Four pillars hold up the plastic top cover of a warehouse robot.

- Each stands on a 6 mm steel base, over a 6.6 mm hole reached from below.
- The cover's outer face sits 234 mm above the base. Its sheet is 4 mm thick, give or take 0.15, and is held from above by an M6 screw.
- Load: a quarter of a 300 N shove on the cover, 75 N sideways at the top.
- Two of the four stand beside a laser scanner, in view from outside, and should not reflect.
- Keep within 14 mm of the axis.
- The cover comes off often for service.
- 6,000 a year.

A plain round bar with an M6 thread in each end does everything asked except stand up to frequent service, for which its top thread has a steel insert. The same post serves all four places. I take 15 mm aluminium. The shove gives 75 × 230 = 17 N m at the foot, about 53 MPa round the thread, which 6061-T6 carries easily. The 15 mm end also gives the cover a fair seat.

The length is 229.85 mm: 234 less the thickest sheet, 4.15. The thickest cover then sits exactly at height, and a thinner one a little lower.

Each bar is faced to length, chamfered 0.8 mm and tapped, with holes 15 mm deep that leave room beyond a screw's end. In bare aluminium, the cover's steel screw would wear the top thread until it strips. One end is therefore drilled 6.3 mm and given a 7.3 mm thread for a stainless M6 wire thread insert, 9 mm long; that end goes up. The foot screw stays put in service and needs none. Black anodising keeps the two posts by the scanner dark, and treating all four alike avoids a second part. The insert goes in after anodising, and its tang is broken off and taken out to let the screw through. I ask the cover's designer to have that screw put in dry, since thread-locker could draw the insert out with it.

The model, in FreeCAD:

```python
"""Hood post."""

import FreeCAD as App
import Part
from FreeCAD import Vector

FLOOR_GAP = 25
HOOD_WALL = 4
HOOD_SEAT_Z = 265
BASE_T = 6
BASE_Z = FLOOR_GAP + BASE_T
HOOD_WALL_SPREAD = 0.15  # of the formed sheet
HOOD_POST_D, HOOD_POST_L = 15, HOOD_SEAT_Z - HOOD_WALL - HOOD_WALL_SPREAD - BASE_Z
d = HOOD_POST_D
length = HOOD_POST_L
thread = 6
insert_thread = 7.3  # outside the M6 wire thread insert in the top end

bar = Part.makeCylinder(d / 2, length)
bar = bar.makeChamfer(0.8, [e for e in bar.Edges if isinstance(e.Curve, Part.Circle)])
bar = bar.cut(Part.makeCylinder(insert_thread / 2, 2.5 * thread, Vector(0, 0, length), Vector(0, 0, -1)))
bar = bar.cut(Part.makeCylinder(thread / 2, 2.5 * thread))

result = bar
Part.show(result)
```
